Two battery packs ride on the plastic tank of a spraying drone and are changed at every landing. Design the tray under them. Datum: the aircraft's centre, y forward.

- Each pack is 70 mm wide, 200 mm long, 96 mm high and weighs 2 kg. They stand 9 mm apart, centred on y = -6, on 1 mm rubber strips.
- Two straps, 20 mm wide, pass round tray and packs at y = -78 and y = 56. Nothing may chafe them.
- A pack leaves with its front tipped up 8.5 degrees, sliding forward. In flight it must not slide either way.
- The tank offers M4 inserts at x = 0, y = -100, -30, 32 and 102, on 3 mm spacers. They may stray 1 mm along the row. Rubber pads support the tray at (±64, ±98).
- Landing load: 3 g. Spray and rain.
- 3,000 a year.

At 3 g the packs press with 4 x 9.81 x 3 = 118 N, spread over screws and pads. A 2 mm aluminium sheet serves, laser-cut and bent, with no press tool to pay for. It is tumbled to take the edge off for the straps, and anodised.

The sheet is 156 x 222 mm. Four lips, each 34 mm wide, are bent up at the packs' ends with 2 mm of room. They rise 10 mm above the sheet, enough to stop a pack. Tipping lifts its front end by 200 x sin 8.5° = 30 mm, well over them. Cuts beside each lip let it bend cleanly.

Notches in the long edges keep the straps in place and close to the packs. The screw holes are slots, 2.4 mm longer than wide, along the row in which the inserts stray. Slanting slots take out weight.

CAD program (CadQuery, mm):

```python
"""Battery plate."""

import math
import cadquery as cq

CLEAR = {3: 3.4, 4: 4.5}  # clearance holes by thread
PLATE = (-78, 78, -110, 112)
PLATE_SLOT = 2.4  # its screws' holes are this much longer than wide, for the tank's shrinkage
LIP_X, LIP_H, LIP_GAP, LIP_RELIEF = (18, 52), 12, 2, 2.5  # lips stop each pack at both ends
PLATE_SCREWS = ((0, -100), (0, 102), (0, -30), (0, 32))
SHEET_T = 2
BATTERY = (70, 200, 96)
BATTERY_GAP = 9
BATTERY_Y = -6
STRAP_YS = (-78, 56)
STRAP_W = 20

STRAP_X = BATTERY[0] + BATTERY_GAP / 2
LIP_ROOT = BATTERY[1] / 2 + LIP_GAP - SHEET_T  # from the packs' middle to where a lip's bend starts
LIPS = [
    cq.Location((0, BATTERY_Y, 0), (0, 0, 1), end) * cq.Location((side * sum(LIP_X) / 2, LIP_ROOT, 0))
    for end in (0, 180)
    for side in (1, -1)
]
LIP_W = LIP_X[1] - LIP_X[0]


def battery_deck():
    """The flat part of the battery plate, notched for its lips."""
    x0, x1, y0, y1 = PLATE
    deck = (
        cq.Workplane("XY")
        .moveTo((x0 + x1) / 2, (y0 + y1) / 2)
        .rect(x1 - x0, y1 - y0)
        .extrude(SHEET_T)
        .edges("|Z")
        .fillet(12)
    )
    for side in (1, -1):
        vents = (
            cq.Workplane("XY")
            .pushPoints([(side * 36, y) for y in range(BATTERY_Y - 72, BATTERY_Y + 73, 18)])
            .slot2D(48, 6, side * 35)
            .extrude(SHEET_T)
        )
        straps = (
            cq.Workplane("XY")
            .pushPoints([(side * (STRAP_X + 4), y) for y in STRAP_YS])
            .rect(8, STRAP_W + 4)
            .extrude(SHEET_T)
            .edges("|Z")
            .fillet(1.5)
        )
        deck = deck.cut(vents).cut(straps)
    screws = (
        cq.Workplane("XY")
        .pushPoints(PLATE_SCREWS)
        .slot2D(PLATE_SLOT + CLEAR[4], CLEAR[4], 90)
        .extrude(SHEET_T)
    )
    deck = deck.cut(screws)
    relief = cq.Workplane("XY").box(
        LIP_W + 2 * LIP_RELIEF, 2 * LIP_H, SHEET_T, centered=(True, False, False)
    )
    for place in LIPS:
        deck = deck.cut(relief.val().moved(place))
    return deck


BEND = 2 * SHEET_T  # outer radius of a lip's bend
C45 = math.cos(math.radians(45))

lip = (
    cq.Workplane("YZ")
    .moveTo(0, 0)
    .threePointArc((BEND * C45, BEND - BEND * C45), (BEND, BEND))
    .lineTo(BEND, LIP_H)
    .lineTo(SHEET_T, LIP_H)
    .lineTo(SHEET_T, BEND)
    .threePointArc((SHEET_T * C45, BEND - SHEET_T * C45), (0, SHEET_T))
    .close()
    .extrude(LIP_W / 2, both=True)
)

piece = battery_deck()
for place in LIPS:
    piece = piece.union(lip.val().moved(place))

result = piece
```
